- Guides one side of a 123 kg battery drawer as it rolls into a carrier. Rollers carry the weight; this part steers.
- Datum: its seat on a side wall, and the middle of the drawer's steel runner.
- Runner: 40 mm high, 6 mm thick, its faces 6 and 12 mm off the seat. The drawer's side starts at 12 mm.
- Rollers: 28 mm diameter, at ±91 and ±273 mm along, 34 mm below the runner's middle, 2 to 10 mm off the seat.
- The wall has M5 threads on the runner's middle line at 0 and ±261 mm. From the middle thread there is room for 305 mm outward and 350 mm inward. Above the runner's middle there is room for 34 mm, up to a block welded to one of the walls; below it for 34.5 mm, down to the edge of a cut-out in the closed drawer's front.
- The runner arrives up to 5 mm high or low and 3 mm sideways.
- Side load about 370 N in braking; 100 N upward when someone leans on the open drawer.
- Runs dry; 120 a year, for left and right walls.

Steel sliding on a dry guide wants a plastic with low friction, and the loads are small. Acetal does this without grease. At this number it is routed from plate; a mould would never pay.

The piece is 610 x 66 x 10 mm with a channel 43 mm wide and 5 deep. That leaves the runner 1.5 mm above and below, so its weight stays on the rollers, and 1 mm sideways. The upper flank holds the runner down when the drawer is leaned on. The front face stays 2 mm off the drawer.

Four round notches of 16 mm radius in the lower edge clear the rollers.

Over the last 20 mm the channel opens by 5 mm up and down and 3.5 mm sideways, to catch a runner that arrives off line. Both ends are flared alike, so one piece fits either wall.

The three screws are countersunk in the 5 mm web, as a raised head would meet the runner.

The part in build123d (millimetres):

```python
"""Track. Guides a runner sideways and keeps it from tipping. Both ends are flared, so it fits either wall; its back lies on z = 0."""

import math
from build123d import *

TRACK, RUNNER, RUNNER_Z, TRACK_PLAY = (610, 66, 10), (660, 6, 40), 56, 3
TRACK_FLARE = (20, 5, 3.5)
TRACK_SCREW_XS, TRACK_WEB = (-261, 0, 261), 5  # from the track's middle
TRACK_ROLLER = (28, 8)
TRACK_ROLLER_XS = (-273, -91, 91, 273)
TRACK_ROLLER_Z = RUNNER_Z - (RUNNER[2] + TRACK_ROLLER[0]) / 2
CLEAR = {3: 3.4, 4: 4.5, 5: 5.5, 6: 6.6, 8: 9, 10: 11, 12: 13.5}
SUNK_HEAD = 2.24  # ISO 10642, in diameters
UP = (Align.CENTER, Align.CENTER, Align.MIN)
ENDS = [Location(), Rot(0, 0, 180)]
TRACK_ROLLERS_AT = [(x, TRACK_ROLLER_Z - RUNNER_Z) for x in TRACK_ROLLER_XS]
FLARE_SLOPE = math.degrees(math.atan(TRACK_FLARE[2] / TRACK_FLARE[0]))
FLARES = [end * Pos(TRACK[0] / 2 - TRACK_FLARE[0], 0, TRACK_WEB) * Rot(0, FLARE_SLOPE, 0) for end in ENDS]


def flare_edge(x):
    """Half the width of a track's mouth, so far out from where it begins to open."""
    return (RUNNER[2] + TRACK_PLAY) / 2 + x * TRACK_FLARE[1] / TRACK_FLARE[0]


def track_plan():
    with BuildSketch() as plan:
        Rectangle(*TRACK[:2])
        with Locations(TRACK_ROLLERS_AT):
            Circle(TRACK_ROLLER[0] / 2 + 2, mode=Mode.SUBTRACT)
    return plan.sketch


(long, _, thick), reach, plan = TRACK, 2 * TRACK_FLARE[0], track_plan()
with BuildPart() as track:
    extrude(plan, amount=thick, dir=(0, 0, 1))
    with Locations((0, 0, TRACK_WEB)):
        Box(long, RUNNER[2] + TRACK_PLAY, thick, align=UP, mode=Mode.SUBTRACT)
    for flare in FLARES:
        with BuildSketch(Plane(flare)):
            Polygon((0, -flare_edge(0)), (reach, -flare_edge(reach)), (reach, flare_edge(reach)), (0, flare_edge(0)), align=None)
        extrude(amount=thick, mode=Mode.SUBTRACT)
        split(bisect_by=Plane(Pos(0, 0, thick - TRACK_WEB) * flare), keep=Keep.BOTTOM)
    with Locations([(x, 0, TRACK_WEB) for x in TRACK_SCREW_XS]):
        CounterSinkHole(CLEAR[5] / 2, 5 * SUNK_HEAD / 2, TRACK_WEB, 90)

result = track.part
```
